A welding robot must show its type, ratings and serial number for as long as it is in use. The sign sits on a flat machined pad on the side of the robot's cast foot. The pad is 67 mm high, 75 wide at its lower edge and 72 at its upper one. Four M3 threads in the pad form a rectangle 62 mm wide and 50 high, with its middle 34 mm above the pad's lower edge; button heads of 5.7 mm hold the sign. It meets dust, spatter and wiping with solvent. 60 a year.

Paper or film would burn under spatter, so the sign is a metal plate: 1.5 mm aluminium, laser cut and left bare. Bare aluminium stands up to wiping and doesn't rust at the cut edges.

A blank plate would show nothing of what it must, and printed ink would go with the solvent and the spatter. So I have type, ratings and serial number engraved in the face of each plate, 0.2 mm deep and in letters 3 mm high, before it is fitted. That leaves 1.3 mm of metal under the letters. A field 52 mm wide and 48 high stays 2 mm clear of the screw heads at each side, and takes ten lines at 5 mm pitch. The serial number differs from plate to plate, so the program builds the plate without its text, and the engraver gets the text with the order for each plate.

I make it 72 x 60 mm. That puts each screw 5 mm from both edges, so the 5.7 mm heads lie wholly on the plate with 2 mm to spare. It also fills the pad's width and leaves 3 to 4 mm above and below, so the plate lies on the machined face and can't rock on the rough casting. The holes are 3.4 mm, the normal clearance for M3. Corners of 3 mm radius don't catch a cloth or a sleeve.

CAD program (FreeCAD, mm):

```python
"""Rating plate. The origin is the middle of its back, 34 mm above the pad's lower edge; +y is up, and +z points away from the pad."""

import FreeCAD as App
import Part
from FreeCAD import Vector

CLEARANCE = {3: 3.4}

RATING_WIDE, RATING_HIGH, RATING_T = 72, 60, 1.5
RATING_SCREWS = [(x, y) for x in (-(RATING_WIDE / 2 - 5), RATING_WIDE / 2 - 5) for y in (-(RATING_HIGH / 2 - 5), RATING_HIGH / 2 - 5)]

# Type, ratings and serial number are engraved in the front before fitting: 0.2 deep, letters 3 high, in a field of 52 x 48 about the middle.
# The text differs for each robot, and isn't drawn.
sign = Part.makeBox(RATING_WIDE, RATING_HIGH, RATING_T, Vector(-RATING_WIDE / 2, -RATING_HIGH / 2, 0))
corners = [e for e in sign.Edges if e.BoundBox.ZLength > RATING_T / 2]
sign = sign.makeFillet(3, corners)
holes = [Part.makeCylinder(CLEARANCE[3] / 2, RATING_T + 1, Vector(x, y, -0.5)) for x, y in RATING_SCREWS]
sign = sign.cut(holes)

result = sign
Part.show(result)
```
